The lifter's column has two side plates, 20 thick and 76 apart. You're designing what closes them in front; the rear is closed in the same manner by someone else.

From the floor under the front axle, x rearward: the plates' front edges run from x 1,368 at 567 high to x 1,392 at 1,082, then in a straight line to x 1,459 at 1,542, where they run into a rounded head of 85 radius about the boom's pin at x 1,543, 1,530 high. Below 567 the column sits between the chassis girders and needs no front. At the top an 80 mm tube round the pin's axis joins the plates.

A sideways push of 300 N on the load, 2.4 m ahead of the pin, twists the column. The rear closure stands at least 115 behind yours. The joint must keep rain out of the box. 120 a year.

The twist is 300 N x 2.4 m = 0.72 kN m. Two loose plates would rack under it; a closed box hardly notices. With 96 between the middles of the side plates and 115 from front to rear, a 6 mm wall sees 0.72 kN m / (2 x 96 x 115 x 6) = 5 MPa. So the thickness isn't set by strength, and 6 mm S355 is easy to weld to 20 mm plate.

The edges kink once, by under 6 degrees. A strip that followed them to the top would stop 35 short of the tube, and rain would fall into the box through that gap, 76 wide. So mine folds by 10 degrees at the kink, and its upper part leans back to the tube. One strip with one fold covers the full 985 mm, which saves a cross weld halfway up the column. It is laser-cut to 76 wide and bent with a 12 inside radius.

I set it about 4 behind the plates' edges up to the kink; from there it draws back, to about 40 at the top. That leaves a ledge for a fillet weld down each side, which also seals the joint. It starts at 567 and ends against the front of the tube, where a fillet weld across its top end closes the gap. It has no holes.

Behind the tube the rear closure leaves a like gap, 35 by 76, and until that is closed too, rain still gets in there. I'm asking its designer for a 6 mm plate, 76 wide and 38 long, that lies on the rear strip's top end and reaches forward to the tube with a slight fall to the rear, welded all round.

The part in CadQuery (millimetres):

```python
"""Column front. x runs rearward from the front axle, y up from the floor, and z across from midway between the side plates."""

from math import atan2, cos, degrees, radians, sin
import cadquery as cq

SHIM_T = 2
SPINE_Y = 60
SPINE_TOP = 567
SHOULDER = (1543, 1530)
COLUMN_T = 20
COLUMN_BOSS = 80
WEB_T = 6
COLUMN_Y = SPINE_Y - SHIM_T
COLUMN_FRONT = [(1368, SPINE_TOP), (1392, 1082)]
BEND_R = 12


def polar(radius, angle, about=(0, 0)):
    return about[0] + radius * cos(radians(angle)), about[1] + radius * sin(radians(angle))


def bearing_to(a, b):
    """The heading from a to b, in degrees."""
    return degrees(atan2(b[1] - a[1], b[0] - a[0]))


(x0, z0), (x1, z1) = COLUMN_FRONT
half_width = COLUMN_Y - COLUMN_T

# The upper part leans back, so that its top end lies against the tube and is welded to it.
top = (SHOULDER[0] - COLUMN_BOSS / 2 - 5, SHOULDER[1] + 10)
bend = (x1 + 4, z1)
foot = (x0 + 4, z0)
upper, lower = bearing_to(top, bend), bearing_to(bend, foot)
inner_bend = polar(WEB_T / cos(radians((lower - upper) / 2)), (upper + lower) / 2 + 90, bend)

web = (
    cq.Workplane("XY")
    .workplane(offset=-half_width)
    .polyline([
        top,
        bend,
        foot,
        polar(WEB_T, lower + 90, foot),
        inner_bend,
        polar(WEB_T, upper + 90, top),
    ])
    .close()
    .extrude(2 * half_width)
    .edges(cq.selectors.NearestToPointSelector((*bend, 0)))
    .fillet(BEND_R + WEB_T)
    .edges(cq.selectors.NearestToPointSelector((*inner_bend, 0)))
    .fillet(BEND_R)
)

result = web
```
